Needed: the lower half of a clamp that holds two back-to-back motors on the end of a multirotor's arm. It carries the lower motor, and the arm lies in it. Datum: the rotor axis, z = 0 midway between the motors and positive downward, x away from the craft.

- Arm: 80 mm tube, axis at z = -25, ending at x = -112. A vertical M8 bolt at x = -148 ends in a nut under this part.
- Upper half: meets this one at z = 0. M6 screws come through it at (95, ±9), reaching 13 mm in, and at (-122, ±50) and (-174, ±50), reaching 12 mm in. From x = -103 back, beside the arm, its face is at z = -25.5.
- Motor face at z = 25: spigot 54 × 2.5 mm, M6 threads on a 78 mm circle at 45°, air openings at radius 38.5, shaft and 38 mm nut standing 11 mm in. The outer ring of the motor's 47 mm bearing stands 3 mm in; it rests on this part and passes the lower rotor's thrust into it.
- Fixed M12 × 1 spindle on the axis.
- Cables pass 62 mm to each side.
- Load: 1,130 N upward from the pair.
- Water from above must run out. 160 a year.

Since the screws come from above, all six threads are in this half. At the tail I leave flanges 12 mm thick, a full two diameters of M6 thread in aluminium. Their faces stop at z = -24.5, so a 1 mm gap stays open and the saddle really bears on the tube.

Under the arm the metal need only be 4 mm thick. A round belly would take slow contouring, so I step it down in three flat shelves that are milled in the same set-up as the motor's face. The lowest shelf, at z = 19, is also the seat for the cross bolt's nut.

The rest is a 25 mm thick body of 6061, pocketed to 4 mm walls and a 6 mm floor, with a 50 mm boss for the spindle. A 42 mm recess, 12 mm deep, clears the nut. The ledge left round it, 3 mm in from the motor's face, is the bearing's seat, so the recess must not grow toward 47 mm. The four air openings go right through, and water from the upper half leaves by them without a drain of its own.

The model, in FreeCAD:

```python
"""Motor cradle. The lower half, turned over. It carries the lower motor, the arm lies in its tail, and the six screws from the upper half end in it."""

import math
import FreeCAD as App
import Part
from FreeCAD import Vector

MOTOR_Z = 425
ARM_Z = 450
ARM_RISE = ARM_Z - MOTOR_Z
X = Vector(1, 0, 0)
Z = Vector(0, 0, 1)
PITCH = {3: 0.5, 4: 0.7, 5: 0.8, 6: 1, 6.35: 0.706, 8: 1.25, 12: 1, 16: 1, 25: 1.5}  # by thread diameter; 6.35 is 1/4-36, and from 12 up they are fine threads
CLEAR = {3: 3.4, 4: 4.5, 5: 5.5, 6: 6.6, 8: 9}
SPINDLE_D = 12
SPLIT = 0.5
ARM_D = 80
ARM_TIP = 112
TIP_BOLT_X = -148
CROSS_HOLE = 8.2
MOUNT_H, MOUNT_W, MOUNT_TAIL, MOUNT_NECK, MOUNT_NOSE, MOUNT_NOSE_R = 25, 116, 186, 90, 95, 18
MOUNT_WALL, MOUNT_FLOOR, MOUNT_FLANGE, BALL_R = 4, 6, 12, 8
MOUNT_POCKET_END, MOUNT_BOSS, PILOT_SEAT, NUT_ROOM = 72, 50, 3, (42, 12)
MOUNT_STEP, MOUNT_STEP_GAP = 103, 3  # behind the motors the split between the two halves steps up to the arm's axis
TAIL_SCREWS, NOSE_SCREWS = [(x, s * 50) for x in (-174, -122) for s in (-1, 1)], [(MOUNT_NOSE, s * 9) for s in (-1, 1)]
HUMP_R = ARM_D / 2 + MOUNT_WALL
CRADLE_SHELVES = [(0, HUMP_R, 130), (28, 34, ARM_TIP), (42, SPLIT + MOUNT_FLANGE, ARM_TIP)]  # beside and below the arm's axis, and where each ends
PILOT_D = 54
BASE_PCD = 78
CORE_VENT = (38.5, 13, 46, 4)


def bores(part, rows):
    """Cuts each hole (at, along, d, depth, tap) into the part. A tapped hole has three pitches of core hole under its thread."""
    for at, along, d, depth, tap in rows:
        part = part.cut(Part.makeCylinder(d / 2, depth, at, along))
        if tap:
            part = part.cut(Part.makeCylinder(round(d - PITCH[d], 1) / 2, depth + 3 * PITCH[d], at, along))
    return part


def vents(radius, width, arc, count):
    """A ring of kidney-shaped openings."""
    faces = []
    for k in range(count):
        middle = 360 * k / count
        start, end = middle - arc / 2, middle + arc / 2
        outer = [Vector(*turn_xy(radius + width / 2, 0, a), 0) for a in (start, middle, end)]
        inner = [Vector(*turn_xy(radius - width / 2, 0, a), 0) for a in (end, middle, start)]
        start_tip = Vector(*turn_xy(radius, -width / 2, start), 0)
        end_tip = Vector(*turn_xy(radius, width / 2, end), 0)
        arcs = [
            Part.Arc(*outer),
            Part.Arc(outer[2], end_tip, inner[0]),
            Part.Arc(*inner),
            Part.Arc(inner[2], start_tip, outer[0]),
        ]
        faces.append(Part.Face(Part.Wire([a.toShape() for a in arcs])))
    return faces


def turn_xy(x, y, angle):
    cos, sin = math.cos(math.radians(angle)), math.sin(math.radians(angle))
    return x * cos - y * sin, x * sin + y * cos


def on_circle(pcd, count=4, start=45):
    return [(pcd / 2 * math.cos(a), pcd / 2 * math.sin(a)) for a in (math.radians(start + 360 * k / count) for k in range(count))]


NOSE_TAPS = [(Vector(x, y, 0), Z, 6, 16, True) for x, y in NOSE_SCREWS]
TAIL_TAPS = [(Vector(x, y, SPLIT - ARM_RISE), Z, 6, MOUNT_FLANGE, True) for x, y in TAIL_SCREWS]


def mount_outline(inset=0):
    r, nose_r, tail = MOUNT_W / 2 - inset, MOUNT_NOSE_R - inset, MOUNT_TAIL - inset
    slant = math.degrees(math.acos((MOUNT_W / 2 - MOUNT_NOSE_R) / MOUNT_NOSE))
    (x0, y0), (x1, y1) = turn_xy(r, 0, slant), turn_xy(nose_r, 0, slant)
    xm, ym = turn_xy(r, 0, (90 + slant) / 2)
    edges = [
        Part.LineSegment(Vector(-tail, r, 0), Vector(-tail, -r, 0)),
        Part.LineSegment(Vector(-tail, -r, 0), Vector(0, -r, 0)),
        Part.Arc(Vector(0, -r, 0), Vector(xm, -ym, 0), Vector(x0, -y0, 0)),
        Part.LineSegment(Vector(x0, -y0, 0), Vector(MOUNT_NOSE + x1, -y1, 0)),
        Part.Arc(Vector(MOUNT_NOSE + x1, -y1, 0), Vector(MOUNT_NOSE + nose_r, 0, 0), Vector(MOUNT_NOSE + x1, y1, 0)),
        Part.LineSegment(Vector(MOUNT_NOSE + x1, y1, 0), Vector(x0, y0, 0)),
        Part.Arc(Vector(x0, y0, 0), Vector(xm, ym, 0), Vector(0, r, 0)),
        Part.LineSegment(Vector(0, r, 0), Vector(-tail, r, 0)),
    ]
    return Part.Face(Part.Wire([e.toShape() for e in edges]))


def mount_pocket():
    depth = MOUNT_H - MOUNT_FLOOR
    pocket = mount_outline(MOUNT_WALL).extrude(Z * depth)
    pocket = pocket.common(Part.makeBox(MOUNT_NECK + MOUNT_POCKET_END, MOUNT_W, depth, Vector(-MOUNT_NECK, -MOUNT_W / 2, 0)))
    corners = [
        e for e in pocket.Edges
        if e.BoundBox.ZLength > 1
        and (e.CenterOfMass.x < -MOUNT_NECK + 0.01 or e.CenterOfMass.x > MOUNT_POCKET_END - 0.01)
    ]
    pocket = pocket.makeFillet(BALL_R + 1, corners)
    return pocket.cut(Part.makeCylinder(MOUNT_BOSS / 2, depth))


def arm_saddle(arm_z):
    r, end = ARM_D / 2, -ARM_TIP + BALL_R
    bend = BALL_R * math.sqrt(0.5)
    side = Part.makePolygon([
        Vector(end, r - BALL_R, arm_z),
        Vector(end, 0, arm_z),
        Vector(-MOUNT_TAIL, 0, arm_z),
        Vector(-MOUNT_TAIL, r, arm_z),
        Vector(-ARM_TIP, r, arm_z),
    ])
    corner = Part.Arc(
        Vector(-ARM_TIP, r, arm_z),
        Vector(-ARM_TIP + bend, r - BALL_R + bend, arm_z),
        Vector(end, r - BALL_R, arm_z),
    )
    saddle = Part.Face(Part.Wire(side.Edges + [corner.toShape()]))
    return saddle.revolve(Vector(0, 0, arm_z), X, 360)


def mount_half(blank, arm_z):
    """What both halves have: the arm's saddle, the pocket and the motor's seat. They meet only at the nose."""
    part = blank.cut(arm_saddle(arm_z))
    part = part.cut(Part.makeBox(MOUNT_STEP + MOUNT_STEP_GAP + MOUNT_POCKET_END, 2 * MOUNT_W, SPLIT, Vector(-MOUNT_STEP - MOUNT_STEP_GAP, -MOUNT_W, 0)))
    part = part.cut(mount_pocket())
    for vent in vents(*CORE_VENT):
        part = part.cut(vent.extrude(Z * MOUNT_H))
    part = bores(part, [(Vector(0, 0, MOUNT_H), -Z, d, deep, False) for d, deep in ((PILOT_D, PILOT_SEAT), NUT_ROOM, (SPINDLE_D, MOUNT_H))])
    part = bores(part, [(Vector(TIP_BOLT_X, 0, arm_z), Z, CROSS_HOLE, HUMP_R, False)])
    part = bores(part, [(Vector(x, y, 0), Z, CLEAR[6], MOUNT_H, False) for x, y in on_circle(BASE_PCD)])
    return part.removeSplitter()


def cradle_shelf(beside, below, end):
    """What is milled off both flanks of the cradle's tail, or right across it."""
    shelf = []
    for s in (-1, 1) if beside else (0,):
        corner = Vector(-end - MOUNT_TAIL, s * (beside + MOUNT_W) - MOUNT_W, below - ARM_RISE)
        block = Part.makeBox(MOUNT_TAIL, 2 * MOUNT_W, ARM_D, corner)
        shelf.append(block.makeFillet(BALL_R + 1, [e for e in block.Edges if e.BoundBox.ZLength > 1]))
    return shelf


blank = mount_outline().extrude(Z * MOUNT_H)
tail = Part.makeBox(MOUNT_TAIL - MOUNT_STEP - MOUNT_STEP_GAP, MOUNT_W, ARM_RISE - SPLIT, Vector(-MOUNT_TAIL, -MOUNT_W / 2, SPLIT - ARM_RISE))
blank = blank.fuse(tail).removeSplitter()
for beside, below, end in CRADLE_SHELVES:
    for block in cradle_shelf(beside, below, end):
        blank = blank.cut(block)
blank = bores(blank, NOSE_TAPS + TAIL_TAPS)

result = mount_half(blank, -ARM_RISE)
Part.show(result)
```
